Front cover for the shin of a prosthetic knee, seen whenever the wearer is in shorts.

Datum: knee axis; x forward, z up.
- Frame skin, as z: front x / half width: -30: 43/35.5; -78: 40/36.5; -120: 35.5/36; -160: 30/32.5; -200: 25/27.5; -240: 22/22.5. Its widest line lies 0 to 12 mm behind the axis.
- On each side a ring of 13.6 mm diameter, centred on x = -7, z = -166, ends at y = ±33, from 0.4 mm proud of the sloping skin at its top to 2 mm at its bottom. It may hold the cover. A 13.8 mm cap is then pushed onto it, and is pulled off first.
- A kneecap panel borders it above: half width 22.5 at z = -27, 17 at -40, and lowest at -47.5 on the centreline. Leave a fine, even seam.
- Lower end at z = -264.
- It comes off forward without tools, to reach the battery. It must not rattle.
- Sun, rain and knocks.
- 4,000 a year.

A visible, curved shell that sees sun and knocks suits ASA, injection-moulded and painted. The wall is 1.6 mm and follows the frame's skin at a distance of 0.3 mm.

The frame narrows again behind its widest line. A cover that followed it there would lock on the mould's core, so the sides open toward the back by 1 degree instead.

Each side has a 14 mm hole that snaps over the 13.6 mm ring. The rings stand about 0.8 mm into the holes at mid-height and 1.6 near the bottom, so the sides spread by up to that much and the cover pulls off by hand. The mould needs a slide for each hole. Two holes on one line would let the cover rock, so four 5 mm pads inside, at y = ±8, z = -56 and -230, fill the gap to the frame. The pads only touch the frame, and each hole has 0.2 mm of play round its ring and 0.1 mm round the cap, so by themselves they would let the cover rattle. Soft polyurethane foam tape, 0.8 mm thick and stuck inside the front, therefore presses the cover forward until its holes bear on the caps. A piece 10 mm wide and 12 mm high lies between the upper pads, and one 10 mm wide and 20 mm high between the lower pads, which are nearer the rings' height. The gap there is then 0.3 + 0.1 = 0.4 mm, half the tape's thickness. A grade that presses with 0.05 MPa at that squeeze gives 320 mm² x 0.05 MPa = 16 N, about 35 times the weight of the 46 g cover. Tape inside the sides would mostly spread them, and hold little. The cover is pressed home against the pads while the caps are pushed on.

The upper edge is cut to the kneecap's outline, offset by 0.4 mm square to itself, so the seam is an even 0.4 mm seen from the front. An outline moved 0.4 mm sideways and 0.4 mm down would leave 0.4 mm at the centreline, but up to 0.57 mm where the edge slants. The long edges have a 0.8 mm chamfer.

The part in FreeCAD (millimetres):

```python
"""Shin cover."""

import math

import FreeCAD as App
import Part
from FreeCAD import Vector

SIDES = (-1, 1)
DRAFT = 1
DRAFT_SLOPE = math.tan(math.radians(DRAFT))
PIVOT_X, PIVOT_Z = -7, -166  # damper pivot, from the knee axis
SHANK_BOTTOM = -264
SHANK = [(-268, -23, 21, 21, 0, 2, 2), (-256, -25, 21, 21.2, 0, 2, 2), (-240, -29, 22, 22.5, -2, 2.2, 2.1), (-220, -34, 23, 25, -4, 2.6, 2.2),
         (-200, -39, 25, 27.5, -7, 2.9, 2.2), (-180, -44, 27.5, 30, -9, 3.1, 2.3), (-160, -49, 30, 32.5, -11, 3.3, 2.3),
         (-140, -52, 33, 34.5, -12, 3.5, 2.3), (-120, -54, 35.5, 36, -12, 3.6, 2.35), (-100, -55, 37.5, 36.5, -10, 3.6, 2.45),
         (-78, -55, 40, 36.5, -6, 3.5, 2.8), (-53, -55, 42, 36, -2, 3.4, 3.4), (-30, -55, 43, 35.5, 0, 3.4, 3.7),
         (-11, -55, 43, 35.5, 0, 3.4, 3.7), (-2, -55, 42, 35.5, 0, 3.4, 3.6), (4, -54, 39.5, 35, 0, 3.4, 3.3),
         (9, -52, 35, 33.5, 0, 3.4, 2.9), (12, -49, 29, 31, 0, 3.4, 2.5), (13.5, -44, 20, 25, 0, 3.4, 2.2)]
SHANK_SECTIONS = 26
SHIN_EDGE = [(50, -22), (42, -26), (34, -36), (20, -59), (-1, -95), (-21, -131), (-26, -147), (-24, -168), (-17, -203), (-10, -238), (-4, SHANK_BOTTOM)]
KNEECAP = [(25, 8), (24.5, -10), (22.5, -27), (17, -40), (9, -46), (0, -47.5)]  # half width and z, from the front
COVER_GAP, COVER_WALL, COVER_SEAM, COVER_BEVEL = 0.3, 1.6, 0.4, 0.8
COVER_PAD = 5  # foam tape between the pads of each pair presses the cover forward, so that it can't rattle
COVER_PADS = [(side * 8, z) for side in SIDES for z in (-56, -230)]
PIVOT_SPOT = 14


def even(rows, count):
    """Rows at even steps, on curves that pass through the given ones and never overshoot them."""
    steps = [math.hypot(b[0] - a[0], max(abs(v - u) for u, v in zip(a[1:], b[1:]))) ** 0.5 for a, b in zip(rows, rows[1:])]
    rates = [[(v - u) / h for u, v in zip(a, b)] for a, b, h in zip(rows, rows[1:], steps)]
    slopes = [rates[0], *([2 * p * q / (p + q) if p * q > 0 else 0 for p, q in zip(a, b)] for a, b in zip(rates, rates[1:])), rates[-1]]
    out = []
    for i in range(count):
        s, k = i * sum(steps) / (count - 1), 0
        while k < len(steps) - 1 and s > steps[k]:
            s, k = s - steps[k], k + 1
        t, h = s / steps[k], steps[k]
        out.append([(1 + 2 * t) * (1 - t) ** 2 * a + t * (1 - t) ** 2 * h * p + t * t * (3 - 2 * t) * b + t * t * (t - 1) * h * q
                    for a, b, p, q in zip(rows[k], rows[k + 1], slopes[k], slopes[k + 1])])
    return out


def oval(z, back, front, inner, outer, widest, full_back, full_front, start=180, count=32):
    """Points round a level section. Fullness 2 is an ellipse, 4 nearly square."""
    points = []
    for i in range(count):
        turn = (start + 360 * i / count) % 360
        c, s = math.cos(math.radians(turn)), math.sin(math.radians(turn))
        full, deep = (full_front, front - widest) if c > 0 else (full_back, widest - back)
        r = (abs(c) ** full + abs(s) ** full) ** (-1 / full)
        points.append(Vector(widest + deep * r * c, (inner + outer) / 2 + (outer - inner) / 2 * r * s, z))
    return points


def moved_out(rings, distance):
    """The rings of a surface, moved along its normal. The first and the last stay level."""
    out = []
    for k, ring in enumerate(rings):
        below, above = rings[max(k - 1, 0)], rings[min(k + 1, len(rings) - 1)]
        points = [p + (ring[(i + 1) % len(ring)] - ring[i - 1]).cross(above[i] - below[i]).normalize() * distance for i, p in enumerate(ring)]
        level = sum(p.z for p in points) / len(points)
        out.append(points if 0 < k < len(rings) - 1 else [Vector(p.x, p.y, level) for p in points])
    return out


def closed_curve(ring):
    curve = Part.BSplineCurve()
    curve.interpolate(Points=ring, PeriodicFlag=True, Parameters=[float(k) for k in range(len(ring) + 1)])
    return curve.toShape()


def lofted(wires):
    return Part.makeLoft(wires, True, False, False, 8)


def shank_rings(distance, start):
    return moved_out([oval(z, back, front, -half, half, *rest, start=start) for z, back, front, half, *rest in even(SHANK, SHANK_SECTIONS)], distance)


def shank_body():
    """The frame's skin."""
    return lofted([Part.Wire([closed_curve(ring)]) for ring in shank_rings(0, 135)])


def cover_body(distance):
    """A surface at a distance outside the frame's front. Its sides and top open toward the back by the draft."""
    wires, (low, *_), (high, *_) = [], SHANK[-5], SHANK[-1]
    for row, ring in zip(even(SHANK, SHANK_SECTIONS), shank_rings(distance, 0)):
        half = ring[:1]
        for p in ring[1:len(ring) // 4 + 1]:
            half.append(Vector(p.x, max(p.y, half[-1].y + (half[-1].x - p.x) * DRAFT_SLOPE), p.z))
        half += [half[-1] + Vector(-1, DRAFT_SLOPE, 0) * (k * (half[-2].x - half[-1].x)) for k in range(1, 5)]
        half = [p + Vector(0, 0, (half[0].x - p.x) * DRAFT_SLOPE * max(row[0] - low, 0) / (high - low)) for p in half]
        points = [Vector(p.x, -p.y, p.z) for p in half[:0:-1]] + half
        curve = Part.BSplineCurve()
        curve.interpolate(Points=points, Parameters=[float(k) for k in range(len(points))])
        wires.append(Part.Wire([curve.toShape(), Part.makeLine(points[-1], points[0])]))
    return lofted(wires)


def curved_view(points, corners):
    """A smooth edge, closed by straight lines through the corners."""
    curve = Part.BSplineCurve()
    curve.interpolate(points)
    lines = Part.makePolygon([points[-1], *corners, points[0]])
    return Part.Face(Part.Wire([curve.toShape(), *lines.Edges]))


def cross_bore(x, z, d):
    """A bore along y."""
    return Part.makeCylinder(d / 2, 120, Vector(x, -60, z), Vector(0, 1, 0))


def kneecap_front(x, grow=0):
    """The kneecap's outline from the front, moved out square to itself."""
    curve = Part.BSplineCurve()
    curve.interpolate([Vector(x, -y, z) for y, z in KNEECAP] + [Vector(x, y, z) for y, z in KNEECAP[-2::-1]])
    edge = curve.toShape()
    points = []
    for k in range(41):
        at = curve.parameterAtDistance(edge.Length * (k / 40), curve.FirstParameter)
        p, along = edge.valueAt(at), edge.tangentAt(at)
        points.append(Vector(x, p.y + grow * along.z, p.z - grow * along.y))
    return curved_view(points, [])


def shin_cover_outside():
    view = curved_view([Vector(x, 0, z) for x, z in SHIN_EDGE], [Vector(50, 0, SHANK_BOTTOM)])
    front = view.extrude(Vector(0, 45, 0)).fuse(view.extrude(Vector(0, -45, 0))).removeSplitter()
    outside = cover_body(COVER_GAP + COVER_WALL).common(front).removeSplitter()
    outside = outside.makeChamfer(COVER_BEVEL, [edge for edge in outside.Edges if edge.Length > 100])
    outside = outside.cut(kneecap_front(25, COVER_SEAM).extrude(Vector(30, 0, 0)))
    return outside.cut(cross_bore(PIVOT_X, PIVOT_Z, PIVOT_SPOT))


def shin_cover_room():
    skin = shank_body()
    room = cover_body(COVER_GAP)
    for y, z in COVER_PADS:
        pad = Part.makeCylinder(COVER_PAD / 2, 50, Vector(0, y, z), Vector(1, 0, 0))
        room = room.cut(pad.cut(skin))
    return room


result = shin_cover_outside().cut(shin_cover_room()).removeSplitter()
Part.show(result)
```
